When a ship's circuit breaker opens, a shock absorber takes the energy of the moving poles. They then come to rest on a polyurethane buffer, and this part backs that buffer. Heights and distances are from the axis of the poles' shaft.

- The buffer is a block 48 mm long, 25 mm high and 20 mm thick. Its rear face stands 13 mm behind the axis, from 22 to 47 mm above it, and needs support all over.
- Two frames, 4 mm thick and 52 mm apart inside, carry the part. Each has two 6.6 mm holes, 20.5 mm behind the axis and 25 and 37 mm above it.
- Lever hubs of 21 mm radius turn below.
- A shelf lies 52 mm above the axis, and its rear flange 34 mm behind.
- The opening springs hold the poles on the buffer with about 200 N. Each opening adds a light blow, 10,000 in all.
- Quantity: 600 a year.

The buffer needs a flat, stiff face, and a piece of 30 x 15 mm flat bar gives it without any milling. Cut to 52 mm, it fills the space between the frames. The buffer is bonded to the front, with 2 to 3 mm of bar left all round it.

Two M6 threads in each end take screws through the frames. With two at each end, the bar can't turn when the poles strike the buffer off their line. The 15 mm thickness leaves 4.5 mm of steel on either side of a thread.

Strength is no concern. Even 5 kN in the middle, 25 times the resting force, would give 5000 x 52/4 over 1125 mm³, or 58 MPa. Mild steel S235 is enough.

The lower front edge passes the turning hubs with 2 mm to spare. The bar is sawn, drilled and tapped, then zinc plated.

The model, in build123d:

```python
"""Stop bar. x runs to the rear, y up and z along the poles' shaft, whose axis lies at x = 112, y = 292."""

from build123d import *

UP = (0, 0, 1)
SIDES = (-1, 1)
O = (0, 0)


def grid(us, vs):
    return [(u, v) for u in us for v in vs]


def both(size, middle=0):
    return middle - size, middle + size


CHEEK_IN = 26
BUFFER_Y = (105, 125)
STOP_BAR_Y, STOP_BAR_Z = (BUFFER_Y[1], 140), (311, 341)
STOP_SCREWS = grid([sum(STOP_BAR_Y) / 2], (317, 329))


def rect(us, vs, radius=0):
    with BuildSketch() as sketch:
        with Locations((sum(us) / 2, sum(vs) / 2)):
            width, height = abs(us[1] - us[0]), abs(vs[1] - vs[0])
            RectangleRounded(width, height, radius) if radius else Rectangle(width, height)
    return sketch.sketch


def discs(diameter, points=(O,)):
    with BuildSketch() as sketch:
        with Locations(*points):
            Circle(diameter / 2)
    return sketch.sketch


def sketch_plane(axis, at):
    """Sketches across x are drawn in (y, z), across y in (x, z), across z in (x, y)."""
    return {"x": Plane.YZ.offset(at), "y": Plane.XZ.offset(-at), "z": Plane.XY.offset(at)}[axis]


def pad(sketch, axis, start, end, draft=0, mode=Mode.ADD):
    """Extrudes a sketch along an axis into the part being built; with draft it narrows toward the end."""
    with BuildPart() as feature:
        extrude(sketch, amount=abs(end - start), dir=UP, taper=draft)
    forward = (end > start) != (axis == "y")
    add(sketch_plane(axis, start) * (feature.part if forward else feature.part.mirror(Plane.XY)), mode=mode)


def cut(sketch, axis, start, end, draft=0):
    pad(sketch, axis, start, end, draft, Mode.SUBTRACT)


def drill(diameter, points, axis, start, end):
    cut(discs(diameter, points), axis, start, end)


with BuildPart() as piece:
    pad(rect(STOP_BAR_Y, STOP_BAR_Z), "z", *both(CHEEK_IN))
    for side in SIDES:
        drill(6, STOP_SCREWS, "z", side * CHEEK_IN, side * (CHEEK_IN - 12))

result = piece.part
```
